A spring-loaded plunger locks the swinging thumb mount of a hand exoskeleton in one of three notches. It travels with the mount; the notches are in a fixed plate above the mount's carrier.

Datum: the carrier's upper face.

- Carrier: 2 mm thick, with a 2.53 mm hole.
- Notched plate: from 0.05 to 2.05 mm above the datum. Notches are 4.2 mm wide, joined by a slot 2.9 mm wide.
- Guide block above the plate: 4.0 mm bore. A spring of 3.6 mm outside diameter presses down from 7.85 mm with 2.5 to 5.3 N.
- Two lever blades lift the plunger by 2.4 mm through a 2 mm spring pin, 8 mm long, 5.85 mm above the datum.
- Lifted, it must pass along the slot and still be guided by the carrier.
- Side load when locked: 220 N.

Annual quantity: 150.

Two diameters make the lock. The 3.94 mm body fills a notch but can't enter the 2.9 mm slot; the 2.46 mm tail can. Down, the body's shoulder rests on the carrier and the notch holds it. Raised by 2.4 mm, the body clears the plate and only the tail runs in the slot.

The tail is 3 mm long, so 0.6 mm of it stays in the carrier when lifted and the plunger drops back in line. The price is that it stands 1 mm out below the carrier when locked.

With 220 N between plate and carrier, the tail shears at 220 / 4.75 mm² = 46 MPa, well within stainless 303. That steel turns cleanly and won't rust on a wiped device.

The body is 7.85 mm long, up to the spring. A 2.0 mm cross hole grips the spring pin and leaves 1 mm of metal above it. A 0.3 mm chamfer on the shoulder helps it find the notch.

The part in build123d (millimetres):

```python
"""Lock plunger. The origin is on its shoulder, which rests on the carrier; z runs along its tail"""

import math
from build123d import *

EDGE = 0.15
DOWEL_PRESS = 2.0
SHEET = 2.0
THUMB_PIVOT = (-60.0, 7.0)  # the axis about which the thumb mount swings, seen from above
LOCK_KEY_ARC = 1.5
SLIDE_GAP = 0.05
KEY_DEPTH = SHEET + SLIDE_GAP
LOCK_PIVOT = (-26.5, 5.0)
LOCK_SWING = 27.0
PLUNGER_RADIUS = 28.5
PLUNGER = 3.94
PLUNGER_TAIL = (2.46, 3.0)
PLUNGER_TOP = 5.8
PLUNGER_LEAD = 0.3


def polar(length, angle, about=(0, 0)):
    return about[0] + length * math.cos(math.radians(angle)), about[1] + length * math.sin(math.radians(angle))


def disc(at, radius):
    return Face(Wire.make_circle(radius, Plane((at[0], at[1], 0))))


def outline(*corners):
    """A polygon; a corner (x, y, r) is rounded."""
    runs = []
    for k, corner in enumerate(corners):
        here = Vector(*corner[:2])
        if len(corner) == 2:
            runs.append([here])
            continue
        back, on = ((Vector(*c[:2]) - here).normalized() for c in (corners[k - 1], corners[(k + 1) % len(corners)]))
        half, radius = math.acos(back.dot(on)) / 2, corner[2]
        reach = radius / math.tan(half)
        runs.append([here + back * reach, here + (back + on).normalized() * (radius / math.sin(half) - radius), here + on * reach])
    edges = []
    for run, after in zip(runs, runs[1:] + runs[:1]):
        if len(run) == 3:
            edges.append(Edge.make_three_point_arc(*run))
        if (after[0] - run[-1]).length > 1e-6:
            edges.append(Edge.make_line(run[-1], after[0]))
    face = Face(Wire(edges))
    return face if face.normal_at().Z > 0 else -face


def across(face, y0, y1, mode=Mode.ADD):
    """A side view (x, z), extruded from y0 to y1."""
    return extrude(Plane.XZ.offset(-y1) * face, y1 - y0, dir=(0, -1, 0), mode=mode)


def cross_holes(diameter, *points):
    for point in points:
        across(disc(point, diameter / 2), -50, 50, Mode.SUBTRACT)


def turned(*profile, mode=Mode.ADD):
    """A half section (r, z), revolved about z."""
    return revolve(Plane.XZ * outline(*profile), Axis.Z, mode=mode)


PLUNGER_AT = polar(PLUNGER_RADIUS, LOCK_KEY_ARC / 2, THUMB_PIVOT)
PLUNGER_ARM = LOCK_PIVOT[0] - PLUNGER_AT[0]
PLUNGER_LIFT = 2 * PLUNGER_ARM * math.tan(math.radians(LOCK_SWING / 2))
CROSS_PIN = (PLUNGER_AT[0], LOCK_PIVOT[1] - PLUNGER_LIFT / 2)

r, tail, length, body = PLUNGER / 2, PLUNGER_TAIL[0] / 2, PLUNGER_TAIL[1], KEY_DEPTH + PLUNGER_TOP
with BuildPart() as part:
    turned((0, -body), (r, -body), (r, -PLUNGER_LEAD), (r - PLUNGER_LEAD, 0), (tail, 0), (tail, length - EDGE), (tail - EDGE, length), (0, length))
    cross_holes(DOWEL_PRESS, (0, -KEY_DEPTH - CROSS_PIN[1]))

result = part.part
```
